- An air chamber over one finger joint of a rehabilitation glove. It lengthens under pressure to curl the joint and shortens under suction to open it.
- Its axis runs 12.5 mm above a cloth that holds the underside back; the finger's own axis is 9.75 mm below that cloth.
- Datum: the middle of the first join. There it goes over an 8.5 mm spigot. At X 32 it enters an 8.3 mm neck, or takes in a 7.5 mm polypropylene plug. Each join overlaps by 4.5 mm and must be airtight.
- Clamps with a 9.3 mm bore, 5.5 mm wide, hold it at X 16, and at X 0 and 32 where another chamber joins on.
- Bends by up to 80°.
- At least 0.085 N m about the cloth from straight, at 1 bar. Relief at 1.3 bar, suction to 0.6 bar.
- 200,000 a year; the maker can't blow-mould soft plastics.

Since blowing is ruled out, the bellows is injection-moulded on a solid steel core. A folding core would have to shrink from 15.3 mm across its ridges to pass the 8.3 mm neck, which leaves no room for its segments. A PP/EPDM elastomer of 80 Shore A is soft enough to fold, and it welds to polypropylene and to itself. It also lets the warm bellows be eased off the core with compressed air once the mould is open: the 8.3 mm neck stretches by 84% over the ridges, and such a grade breaks only beyond about 400%. A moulding trial must show that it comes off without tears or lasting stretch.

Plain bands lie at X 0, 16 and 32, for the clamps and joins. Between them lie two sections of four folds, from 9.5 to 16.5 mm in diameter with a 0.6 mm wall. The mean diameter of 12.4 mm gives 120 mm², so 1 bar gives 12 N x 12.5 mm = 0.15 N m.

At 80° each section bends by 40°. Its outer side, 30.5 mm from the finger's axis, must reach 10.5 + 0.698 x 30.5 = 31.8 mm, or 7.9 mm a fold. The wall of one fold is 8.3 mm long when laid flat, so the margin is small and needs a test.

One neck has an 8.3 mm bore, the other is 8.5 mm outside. Each join is thus 0.2 mm tight before it is welded.

The model, in build123d:

```python
"""Joint bellows."""

import math
from build123d import *

PITCH = 16  # band to band
BAND_W = 5.5
FOLDS, CREST_D = 4, 16.5
ROOT_D, BELLOWS_WALL, FOLD_R = 9.5, 0.6, 0.25  # a fold opens to 8.3; 40 degrees a section, with the stretch of the cloth, ask 7.9
LAP = 4.5  # a neck lies so far over the next bellows or over a spigot, and is heat-welded to it on a mandrel
NECK_GRIP = 0.2  # by so much a neck is stretched over what goes into it, and squeezed by its collar
JOINT = 2
FOLD = (PITCH - BAND_W) / FOLDS
INLET_D = ROOT_D - 2 * BELLOWS_WALL + NECK_GRIP  # what goes into the wide neck


def fold_section(wall):
    """One fold from root to root, down to the axis: of the skin, or of the room behind a wall."""
    low, high = ROOT_D / 2 + FOLD_R, CREST_D / 2 - FOLD_R - BELLOWS_WALL
    root_r, crest_r = FOLD_R + wall, FOLD_R + BELLOWS_WALL - wall
    lean = math.atan2(high - low, FOLD / 2) + math.asin((root_r + crest_r) / math.hypot(high - low, FOLD / 2))
    root = (-FOLD / 2, low - root_r)
    foot = (root_r * math.sin(lean) - FOLD / 2, low - root_r * math.cos(lean))
    shoulder = (-crest_r * math.sin(lean), high + crest_r * math.cos(lean))
    with BuildSketch() as section:
        with BuildLine():
            Polyline((0, 0), (-FOLD / 2, 0), root)
            RadiusArc(root, foot, -root_r)
            Line(foot, shoulder)
            RadiusArc(shoulder, (0, high + crest_r), crest_r)
            mirror(about=Plane.YZ)
        make_face()
    return section.sketch


def corrugated(sections, wall=0, past=0):
    """The skin, or the room behind a wall, from the wide neck to the narrow one, which fits into the next bellows."""
    fold, neck, end = fold_section(wall), ROOT_D / 2 - wall, sections * PITCH
    start, step, tip, narrow = -LAP / 2 - past, end - LAP / 2 - 0.4 * wall, end + LAP / 2 + past, INLET_D / 2 - wall
    with BuildPart() as part:
        with BuildSketch():
            Polygon((start, 0), (tip, 0), (tip, narrow), (step, narrow), (step - neck + narrow, neck), (start, neck), align=None)
            with Locations(*[(k * PITCH + BAND_W / 2 + (j + 0.5) * FOLD, 0) for k in range(sections) for j in range(FOLDS)]):
                add(fold)
        revolve(axis=Axis.X)
    return part.part


sections = JOINT

skin, room = corrugated(sections), corrugated(sections, BELLOWS_WALL)
with BuildPart() as part:
    add(skin)
    add(room, mode=Mode.SUBTRACT)

result = part.part
```
